A service door closes part of the end of a rubber mill's gear housing and must swing more than 100° by hand; 60 a year. It turns on two 8 mm shoulders, 4 mm long, on a sill and a head 1164 mm apart, with a 1.6 mm washer on the sill; from this upright axis seen from outside, the jamb is 18 mm to the left, the neighbouring door's edge 332 mm to the right, the cabinet's face 12 mm outward, and a bar that the door shuts against 10 mm inward, from 300 to 360 mm along. A cam lock with a 22 mm barrel and a 45 mm cam must catch behind that bar, 588 mm above the sill, and a switch magnet will be glued inside.

A shallow tray of 2 mm DC01 sheet is stiff enough for a door worked by hand. All four edges are folded back 22 mm, so that the free edge meets the bar 10 mm behind the axis while the face is flush with the cabinet.

The leaf is 342 mm wide, which leaves 4 mm at the jamb and 4 mm to the other door. It is 1160.8 mm high, with 1.6 mm free at top and bottom, the washer's thickness.

The upper and lower folds carry the 8.2 mm pivot holes, 14 mm from the edge. They are drilled in line after folding, because bending could shift them. With the axis 12 mm behind the face, the door swings 2 x atan(18/12) = 113° before it meets the jamb.

The lock's 22.5 mm hole is 271 mm from the axis, so the 45 mm cam reaches 16 mm behind the bar. The door is powder coated with its pivot holes plugged, because 0.1 mm of powder on their walls would take up all of the 0.2 mm play on the shoulders.

The part in FreeCAD (millimetres):

```python
"""Rear end door."""

import math
import FreeCAD as App
import Part
from FreeCAD import Vector

SIDES = (-1, 1)
HALF_DEPTH = 530
LEG_TOP = 90
RAIL_H = 80
BASE_TOP = LEG_TOP + RAIL_H
SHEET = 2
BEND_R = 2
RETURN = 40
HOUSING_TOP = 1378
JAMB_Y = HALF_DEPTH - RETURN
EAVE = 32
DOOR_DEPTH, PIVOT_IN, PIVOT_EDGE, DOOR_GAP, DOOR_LIFT = 22, 12, 14, 4, 1.6
DOOR_BAR_T = 12
PIVOT_HOLE = 8.2
END_DOOR_Z = (BASE_TOP + DOOR_BAR_T, HOUSING_TOP - EAVE)
END_DOOR_SPLIT = 142
END_LOCK_Z = 770
LOCK_EDGE = 57
DEVICE_HOLE = 22.5


def width(pair):
    return pair[1] - pair[0]


def outline(corners):
    """A face through corners (point, radius)."""
    points = [p for p, r in corners]
    bends = []
    for k, (p, r) in enumerate(corners):
        if not r:
            bends.append((p, p, p))
            continue
        a = (points[k - 1] - p).normalize()
        b = (points[(k + 1) % len(points)] - p).normalize()
        half = a.getAngle(b) / 2
        reach = r / math.tan(half)
        middle = p + (a + b).normalize() * (r / math.sin(half) - r)
        bends.append((p + a * reach, middle, p + b * reach))
    edges = []
    for k, (start, middle, end) in enumerate(bends):
        edges.append(Part.makeLine(bends[k - 1][2], start))
        if corners[k][1]:
            edges.append(Part.Arc(start, middle, end).toShape())
    return Part.Face(Part.Wire(edges))


def prism(axis, corners, length):
    """An outline extruded along x (corners y, z) or z (x, y)."""
    a, b = length
    if axis == "x":
        return outline([(Vector(a, u, v), r) for u, v, r in corners]).extrude(Vector(b - a, 0, 0))
    return outline([(Vector(u, v, a), r) for u, v, r in corners]).extrude(Vector(0, 0, b - a))


def channel(u, floor, rim):
    """A sheet folded up at both ends of u."""
    u0, u1 = u
    return [
        (u0, rim, 0),
        (u0, floor, BEND_R + SHEET),
        (u1, floor, BEND_R + SHEET),
        (u1, rim, 0),
        (u1 - SHEET, rim, 0),
        (u1 - SHEET, floor + SHEET, BEND_R),
        (u0 + SHEET, floor + SHEET, BEND_R),
        (u0 + SHEET, rim, 0),
    ]


def pan(x, z, face, depth):
    """A sheet that faces -y at y = face, with four edges folded back."""
    (x0, x1), (z0, z1), relief = sorted(x), sorted(z), SHEET + BEND_R
    sides = prism("z", channel((x0, x1), face, face + depth), (z0 + relief, z1 - relief))
    ends = prism("x", [(v, u, r) for u, v, r in channel((z0, z1), face, face + depth)], (x0 + relief, x1 - relief))
    return sides.fuse(ends).removeSplitter()


END_DOOR_W = {s: JAMB_Y - DOOR_GAP - s * END_DOOR_SPLIT - DOOR_GAP / 2 for s in SIDES}


def lock_point(w, hand, height):
    return Vector(hand * (w - PIVOT_EDGE - LOCK_EDGE), -PIVOT_IN, height)


def door_blank(w, opening, hand, lock_z):
    """A folded leaf that turns on the z axis, faces -y and reaches toward hand; z = 0 is its sill."""
    leaf = pan((-hand * PIVOT_EDGE, hand * (w - PIVOT_EDGE)), (DOOR_LIFT, width(opening) - DOOR_LIFT), -PIVOT_IN, DOOR_DEPTH)
    pivot = Part.makeCylinder(PIVOT_HOLE / 2, width(opening))
    lock = Part.makeCylinder(DEVICE_HOLE / 2, SHEET, lock_point(w, hand, lock_z - opening[0]), Vector(0, 1, 0))
    return leaf.cut(pivot).cut(lock)


def end_door(side):
    return door_blank(END_DOOR_W[side], END_DOOR_Z, side, END_LOCK_Z)


result = end_door(1)
Part.show(result)
```
